A drone motor's rotor and propeller share one shaft, which runs at 46,000 rpm. Design that shaft; heights are from the motor's mounting face.

- Bearings: 4 mm bore, at 0.6 to 4.6 and 9.4 to 13.4 mm. The rotor must lift out for service once its lower screw is removed.
- At the lower end, a 0.5 mm washer and an M2.5 x 5 screw catch the lower inner ring at 0.6 mm.
- An O-ring, 4 x 1 mm, lies on the upper inner ring and must be squeezed by about a fifth.
- Rotor cap: 5.00 mm bore, from 14.9 to 19 mm. It must not slip at 0.23 N m.
- Propeller: 5.03 mm bore, 8 mm thick, seated at 19 mm. Above it sits an M5 lock nut, 6.2 mm high, drawn to 1 N m.
- Pull 25 N upward. Low mass.
- 40 a year, used in dry air.

The nut sets the largest steady load: 1 N m / (0.2 × 5 mm) = 1,000 N. On an M5 thread with a 2.5 mm bore, about 9.3 mm² remains, so 108 MPa. Quenched and tempered 42CrMo4 takes that easily and lets the shaft be hollow.

The journal is 3.99 mm, a push fit, so the rotor lifts out. A collar, 6.5 mm across, starts at 14.2 mm. That leaves 0.8 mm for the 1 mm O-ring, and the collar's top at 14.9 mm carries the cap against the nut's pull. Above it the shaft is 5.03 mm for a press fit, then 5 mm up to 35 mm, which passes the nut by 1.8 mm.

Below 16.5 mm the bore narrows from 2.5 to 2.05 mm. That is the core for the M2.5 thread, 7 mm deep, and leaves a wall of about 0.75 mm around the thread. All diameters are turned between collet and centre in one chucking.

CAD program (build123d, mm):

```python
"""Motor shaft."""

from build123d import *

STATOR_H = 7
STATOR_Z = 6.4
BEARING_ID = 4
BEARING_Z = 0.6
JOURNAL_D = BEARING_ID - 0.01  # a push fit: with its screw out, the bell lifts off
STATOR_TOP = STATOR_Z + STATOR_H
SHAFT_FOOT = BEARING_Z  # screw and washer seat on the shaft's end, and clamp no bearing
PRELOAD_GAP = 0.8
CAP_HUB_Z = 14.9
SEAT_Z = 19
SHAFT_D, SHAFT_TOP, SHAFT_BORE, SHAFT_PRESS = 5, 35, 2.5, 0.03  # M5 x 0.8 propeller shaft
COLLAR_D = 6.5
COLLAR_Z = STATOR_TOP + PRELOAD_GAP
SHAFT_BORE_Z = 16.5
RETAINER_THREAD = 7
LEAD = 0.3


def turned(points):
    """A half section, radius against height, to revolve about z."""
    with BuildSketch(Plane.XZ) as half:
        Polygon(*points, align=None)
    return half.sketch


journal, r, core = JOURNAL_D / 2, SHAFT_D / 2, 2.05 / 2
with BuildPart() as shaft:  # from quenched and tempered bar
    revolve(turned([(1.25, SHAFT_FOOT), (journal - LEAD, SHAFT_FOOT), (journal, SHAFT_FOOT + LEAD), (journal, COLLAR_Z),
                    (COLLAR_D / 2, COLLAR_Z), (COLLAR_D / 2, CAP_HUB_Z), (r + SHAFT_PRESS / 2, CAP_HUB_Z), (r + SHAFT_PRESS / 2, SEAT_Z - 0.5), (r, SEAT_Z - 0.2),
                    (r, SHAFT_TOP - 0.5), (r - 0.5, SHAFT_TOP), (SHAFT_BORE / 2, SHAFT_TOP), (SHAFT_BORE / 2, SHAFT_BORE_Z), (core, SHAFT_BORE_Z - 0.08),
                    (core, SHAFT_FOOT + RETAINER_THREAD), (1.25, SHAFT_FOOT + RETAINER_THREAD)]), Axis.Z)

result = shaft.part
```
